This nut holds a propeller on a drone's motor and forms the smooth nose above it. It seats on the propeller's nylon hub, which is 15 mm across. From that seat an M5 x 0.8 right-hand stud rises 7 mm.

Seen from above, the propeller turns anticlockwise at up to 10,000 rpm. The nut must pull the stud with about 160 N, since the same pull closes the grip on the motor shaft, and it also carries 5 N of thrust. Owners tighten and undo it in the field with a simple tool, and it must not upset the rotor's balance. Outdoor use is in dry weather. We need 9,000 a year.

A right-hand thread suits this direction of rotation, because propeller drag then tightens the nut. I turn it from 6061-T6 bar, so that its outside and thread share one axis.

The seat is 13 mm across, inside the 15 mm hub. The thread is 8.5 mm deep in a 10.5 mm hole, so the 7 mm stud has 1.5 mm of thread to spare as the parts draw together.

A 160 N pull needs roughly 0.2 x 5 x 160 = 160 N mm. For that, a 2 mm cross hole at 13.7 mm height takes a plain rod; at 20 mm from the axis the hand pushes with 8 N. The hole passes right through the axis, so it leaves the nut balanced, and about 0.9 mm of metal separates it from the threaded hole's drill point.

Above a 4 mm upright skirt, the outside curves in to a 3 mm flat tip at 17 mm height.

The part in CadQuery (millimetres):

```python
"""Spinner nut."""

from math import radians, tan
import cadquery as cq

EDGE = 0.3  # lead-in and broken edges
DRILL_POINT = tan(radians(31))
STUD_D = 5
STUD_PITCH = 0.8
DRIVER_D = 13
SPINNER_H, SPINNER_SKIRT, SPINNER_TIP_D, SPINNER_HOLE_L, SPINNER_THREAD_L, TOMMY_D, TOMMY_Z = 17, 4, 3, 10.5, 8.5, 2, 13.7

r, core = DRIVER_D / 2, (STUD_D - STUD_PITCH) / 2
nut = (
    cq.Workplane("XZ")
    .moveTo(0, SPINNER_H)
    .lineTo(0, SPINNER_HOLE_L + core * DRILL_POINT)
    .lineTo(core, SPINNER_HOLE_L)
    .lineTo(core, SPINNER_THREAD_L)
    .lineTo(STUD_D / 2, SPINNER_THREAD_L)
    .lineTo(STUD_D / 2, EDGE)
    .lineTo(STUD_D / 2 + EDGE, 0)
    .lineTo(r - EDGE, 0)
    .lineTo(r, EDGE)
    .lineTo(r, SPINNER_SKIRT)
    .tangentArcPoint((SPINNER_TIP_D / 2, SPINNER_H), relative=False)
    .close()
    .revolve(360, (0, 0), (0, 1))
)
tommy_hole = cq.Workplane("XZ").center(0, TOMMY_Z).circle(TOMMY_D / 2).extrude(DRIVER_D / 2, both=True)

result = nut.cut(tommy_hole)
```
